Sizes in mm from the firewall's front face (a, forward) and the propeller shaft (y left, h up).

- Encloses a survey drone's motor and lets cooling air in.
- Fuselage rim at a 2.6: 96 wide, h -71 to +35. The lines close to 44 wide, h -22 to +21, at a 75.
- Motor: 42 across, 56 long, its outside turning. Spinner: 40 across, from a 76.
- Firewall: 5 thick. Four 2.9 x 13 tapping screws come through it from behind at y ±36, h 15 and y ±35, h -7.
- A Hall sensor, 6 x 6 x 3, reads magnets that pass at a 77, y 12, h 0, from 2 away. Its 2.2 mm lead runs aft past the rotor.
- Load: airflow and handling only.
- Quantity: 150 a year.

With no real load, the cowl can be a thin shell: 1.2 mm of sintered PA12. A moulding tool wouldn't pay at 150 a year, and sintering adds the inner fittings at no extra step. The inside surface is set back 1 mm, because a plain offset gets thin where the nose is steep.

The cowl starts 0.4 mm ahead of the fuselage rim and 3 mm ahead of the firewall, so four 7 mm bosses reach back to touch it. The screws enter them by 13 - 5 = 8 mm, in holes 9 deep. A 3 mm web ties each boss to the wall.

The front stays open round the shaft, but the spinner covers it to within about 1 mm, so a 28 x 10 slot below the spinner takes in most of the air. A small shelf with its face at a 72 carries the sensor, whose own 3 mm brings it to 2 mm from the magnets. Beside the spinning rotor an eye at y 37 holds the lead, about 15 mm clear of it there.

The model, in CadQuery:

```python
"""Nose cowl, drawn in the aircraft's own coordinates: x = a + 1121, y to the left, z = h + 99."""

from math import radians, tan
import cadquery as cq

FIREWALL_T = 5  # laminate; it carries the overhung motor
PILOT_29 = 2.3
HULL = [(102, 7.5, 67, 104, 4.5, 8, 4.5, 0.3), (200, 19, 51, 111, 8, 12, 5, 0.5), (330, 35, 33, 120, 12, 18, 5, 1),
        (445, 50, 20.5, 128.5, 15, 23, 4.5, 1.5), (520, 60, 14, 137, 18, 29, 4, 1.5), (640, 69, 10, 147.5, 22, 38, 4, 1.5),
        (790, 71, 10, 148, 22, 38, 5, 3), (900, 67, 13, 148, 21, 36, 7, 4), (1000, 61, 18, 147, 19, 30, 8, 4),
        (1124, 48, 28, 134, 14, 20, 9, 3), (1160, 42, 43, 129, 14, 20, 11, 2), (1183, 33, 63, 124.5, 16, 20, 15, 1),
        (1196, 22, 77, 120, 19, 19, 19, 0.3)]
SIDE_DRAFT = 3
NOSE_SEAM = 1124
NOSE_X = 1196
FRAME_X = {"bay": 651.5, "camera": 791.5, "hatch": 1007.5, "fire": 1118.5}  # middles
SHAFT_Z = 99
MOTOR_X = FRAME_X["fire"] + FIREWALL_T / 2
COWL_WALL, COWL_SCREWS = 1.2, [(36, 114), (-36, 114), (35, 92), (-35, 92)]  # y, z
INLET = (66, 28, 10)  # z, width and height of the cooling inlet under the spinner
PARK_R = 12
PARK_SENSOR = (6, 6, 3)
SHELF_X = 1193
LEAD_EYE = (1150, 37, 103)  # holds the sensor's lead off the rotor


def along(rows, at):
    """The row at a station, on straight lines between the given ones."""
    a, b = next((pair for pair in zip(rows, rows[1:]) if at <= pair[1][0]), rows[-2:])
    return [p + (q - p) * (at - a[0]) / (b[0] - a[0]) for p, q in zip(a[1:], b[1:])]


def faired(rows, at):
    """The row at a station, on smooth curves that never overshoot the given ones."""
    if not rows[0][0] < at < rows[-1][0]:
        return along(rows, at)
    k = max(i for i, row in enumerate(rows) if row[0] <= at)
    step = rows[k + 1][0] - rows[k][0]
    t, out = (at - rows[k][0]) / step, []
    for c in range(1, len(rows[0])):
        rates = [(b[c] - a[c]) / (b[0] - a[0]) for a, b in zip(rows, rows[1:])]
        slopes = [rates[0], *(2 * p * q / (p + q) if p * q > 0 else 0 for p, q in zip(rates, rates[1:])), rates[-1]]
        out.append((1 - t) ** 2 * ((1 + 2 * t) * rows[k][c] + t * step * slopes[k]) + t * t * ((3 - 2 * t) * rows[k + 1][c] + (t - 1) * step * slopes[k + 1]))
    return out


def steps(a, b, count):
    return [a + (b - a) * k / (count - 1) for k in range(count)]


def side_y(x, z):
    """Half width of the flat side."""
    half, _, top, _, _, shoulder, crown = faired(HULL, x)
    return half - (top - crown - shoulder - z) * tan(radians(SIDE_DRAFT))


def corner(a, tip, b):
    """Bezier points of a rounded corner from a to b."""
    return [a, *[tuple(p + (t - p) * 0.55 for p, t in zip(end, tip)) for end in (a, b)], b]


def section(x, inset=0):
    """The fuselage at x."""
    _, belly, top, chine_y, chine_z, shoulder, crown = faired(HULL, x)
    low, high = belly + chine_z, top - crown - shoulder
    flat, roof = side_y(x, low) - chine_y, side_y(x, high) - shoulder
    y0, y1 = side_y(x, low) - inset, side_y(x, high) - inset
    tip_y = y0 - chine_z * tan(radians(SIDE_DRAFT))
    floor_z, roof_z = belly + inset, top - crown - inset
    return (
        cq.Workplane("YZ", origin=(x, 0, 0))
        .moveTo(-flat, floor_z)
        .lineTo(flat, floor_z)
        .bezier(corner((flat, floor_z), (tip_y, floor_z), (y0, low)))
        .lineTo(y1, high)
        .bezier(corner((y1, high), (y1, roof_z), (roof, roof_z)))
        .bezier([(roof, roof_z), (0, top + crown - inset), (-roof, roof_z)])
        .bezier(corner((-roof, roof_z), (-y1, roof_z), (-y1, high)))
        .lineTo(-y0, low)
        .bezier(corner((-y0, low), (-tip_y, floor_z), (-flat, floor_z)))
        .close()
        .val()
    )


def hull(x0, x1, inset=0):
    sections = [section(x, inset) for x in steps(x0, x1, max(6, round((x1 - x0) / 30)))]
    return cq.Workplane(obj=cq.Solid.makeLoft(sections))


cowl = hull(NOSE_SEAM, NOSE_X)
cowl = cowl.cut(hull(NOSE_SEAM - 2, NOSE_X + 2, COWL_WALL).translate((-1, 0, 0)))  # set back, for the wall's sake where the nose is steep

screws = cq.Workplane("YZ", origin=(MOTOR_X, 0, 0)).pushPoints(COWL_SCREWS)
cowl = cowl.union(screws.circle(3.5).extrude(11))
cowl = cowl.cut(screws.circle(PILOT_29 / 2).extrude(9))

for y, z in COWL_SCREWS:  # web from the boss to the wall
    a, b, s = NOSE_SEAM + 1, MOTOR_X + 11, y / abs(y)
    web = (
        cq.Workplane("XY", origin=(0, 0, z))
        .polyline([(a, y + 2 * s), (b, y + 2 * s), (b, s * (side_y(b, z) - 0.7)), (a, s * (side_y(a, z) - 0.7))])
        .close()
        .extrude(1.5, both=True)
    )
    cowl = cowl.union(web)

# shelf of the parking sensor
ends = (SHELF_X, SHELF_X - 2)
shelf = (
    cq.Workplane("XY", origin=(0, 0, SHAFT_Z))
    .polyline([(x, PARK_R - 4) for x in ends] + [(x, side_y(x, SHAFT_Z) - 1.5) for x in ends[::-1]])
    .close()
    .extrude(PARK_SENSOR[1] / 2, both=True)
)
cowl = cowl.union(shelf)

# eye of the sensor's lead
x, y, z = LEAD_EYE
eye = (
    cq.Workplane("YZ", origin=(x, 0, 0))
    .polyline([(y - 3.5, z - 3.5), (side_y(x, z) - 0.8, z - 3.5), (side_y(x, z) - 0.8, z + 3.5), (y - 3.5, z + 3.5)])
    .close()
    .moveTo(y, z)
    .circle(2)
    .extrude(1.5, both=True)
)
cowl = cowl.union(eye)

inlet = cq.Workplane("YZ", origin=(1160, 0, INLET[0])).slot2D(*INLET[1:]).extrude(40)
cowl = cowl.cut(inlet)

result = cowl
```
